The top of a hoisted beam, 200 mm wide, needs a removable cover over its last stretch. Datum is the centre of a plastic wire guide, 28 mm in diameter, that rises through the top on the beam's centre line. A steel wire runs through the guide and stays rigged during service. The beam ends 180 mm behind the datum, and another cover begins at the datum and goes the other way. M4 threads wait 91 mm either side of the centre line, 50 and 160 mm behind the datum. Underneath are only sheathed cables, and dust should stay out. The cover bears no load, but it is lifted on every trip. One goes on each of two mirrored beams; 32 a year.

The wire decides the shape. A cover with a whole hole would have to be threaded on, so this one stops at the guide's centre and has a half-round notch of 14.2 mm radius, 0.2 mm clear of the guide. It lifts straight off with the wire in place.

It is a flat S235 sheet, 200 x 179.7 mm, with 0.15 mm left free at each end. As it only keeps dust out and is carried up each time, 1.21 mm is enough; it weighs about 0.34 kg. Four 4.5 mm holes fit the M4 threads.

The plate has no folds and is the same left and right, so it also fits the mirrored beam. It has no vents and, over sheathed cables, no earth stud. After laser cutting, the outline is broken by 0.3 mm on both faces.

CAD program (CadQuery, mm):

```python
"""Rear lid. The datum, the wire guide's centre, is at x = 0, y = 500; +y runs back to the beam's end, and z = 0 is the lid's underside."""

import cadquery as cq

THIN = 1.21
EDGE_BREAK = 0.3  # on the open edges of what is too large or too thin to tumble, dressed by hand before the coat; broken=0 gives such a piece as the laser leaves it
BEAM_W = 200
BEAM_Y = (-900, 680)
LID_SCREWS, LID_GAP = [(x, y) for x in (-91, 91) for y in (-880, -770, -695, -300, 90, 475, 550, 660)], 0.3
WIRE_Y = (-720, 500)
GUIDE_SPIGOT = 28
broken = EDGE_BREAK
front = WIRE_Y[1]
rear = BEAM_Y[1]

screws = [(x, y) for x, y in LID_SCREWS if front < y < rear]
joints = [(0, y) for y in (front, rear) if y in WIRE_Y]

part = (
    cq.Workplane("XY")
    .center(0, (front + rear) / 2)
    .rect(BEAM_W, rear - front - LID_GAP)
    .extrude(THIN)
    .edges("|Z")
    .fillet(2)
    .cut(cq.Workplane("XY").pushPoints(joints).circle((GUIDE_SPIGOT + 0.4) / 2).extrude(THIN))
)
if broken:
    part = part.faces("|Z").edges().chamfer(broken)

result = part.cut(cq.Workplane("XY").pushPoints(screws).circle(4.5 / 2).extrude(THIN))
```
